- One of two plates that hold the cable pulley at the top of a trainer's guide rail and locate the rail's top. All heights are from the pulley's axis.
- Pulley: 80 × 20 mm on a 10 mm axle, clamped over a length of 22.5 mm between the two plates.
- Rail: stainless square tube, 38.1 mm outside, 32.1 mm inside. Its front and back walls rise to +15 mm; both side walls are cut away above −48 mm.
- Overhead beam: underside at +17 mm, 3 mm wall, with a slot of 88.6 × 32.6 mm for both plates together.
- A carriage sliding up the rail's outside must be stopped before it meets the pulley.
- The cable loads the axle with 495 N at 45°, and users pull the rail sideways with up to 350 N.
- In view, wiped wet.
- Yearly need: 1,600.

Two plates and the 22.5 mm pulley gap must fill the rail's 32.1 mm bore. Sheet of 4.76 mm makes 32.02 mm, so each plate lies against the inside of a rail wall. It is 304, like the rail, laser-cut, TIG-welded in and polished.

The plate is 88 mm wide and rises 27 mm above the axis. That puts it 10 mm into the beam's slot with 0.6 mm of play, and the rail needs no bolt at the top.

Below, it is rounded to 44 mm radius, 4 mm beyond the pulley's rim, so a rising carriage meets the plate first.

The cut-away sides weaken the rail just there. A tail, 29.5 mm wide, therefore runs down inside it to 80 mm below the axis, 32 mm past the cut, and bridges it once welded. Corners have 3 mm radii.

CAD program (FreeCAD, mm):

```python
"""Rail cheek. Welded along both edges of the rail's wall and on round the notch's bottom, so that it bridges the notch."""

import FreeCAD as App
import Part
from FreeCAD import Vector

PLATE = 4.76
PIN_HOLE = 10.3
CHEEK_R = 44
TOP_DROP = 17
TONGUE_H = 10
TAIL_W, TAIL_L = 29.5, 80  # by which they run on down inside the rail, past its notch

tail = Part.makeBox(TAIL_W, TAIL_L, PLATE, Vector(-TAIL_W / 2, -TAIL_L, 0))

left = Vector(-CHEEK_R, 0, 0)
right = Vector(CHEEK_R, 0, 0)
top_right = Vector(CHEEK_R, TOP_DROP + TONGUE_H, 0)
top_left = Vector(-CHEEK_R, TOP_DROP + TONGUE_H, 0)
outline = Part.Wire([
    Part.Arc(left, Vector(0, -CHEEK_R, 0), right).toShape(),
    Part.LineSegment(right, top_right).toShape(),
    Part.LineSegment(top_right, top_left).toShape(),
    Part.LineSegment(top_left, left).toShape(),
])
cheek = Part.Face(outline).extrude(Vector(0, 0, PLATE))
cheek = cheek.fuse(tail).removeSplitter()

corners = [
    e for e in cheek.Edges
    if e.BoundBox.ZLength > PLATE / 2 and abs(e.CenterOfMass.y) > 1
]
cheek = cheek.makeFillet(3, corners)

result = cheek.cut(Part.makeCylinder(PIN_HOLE / 2, PLATE))
Part.show(result)
```
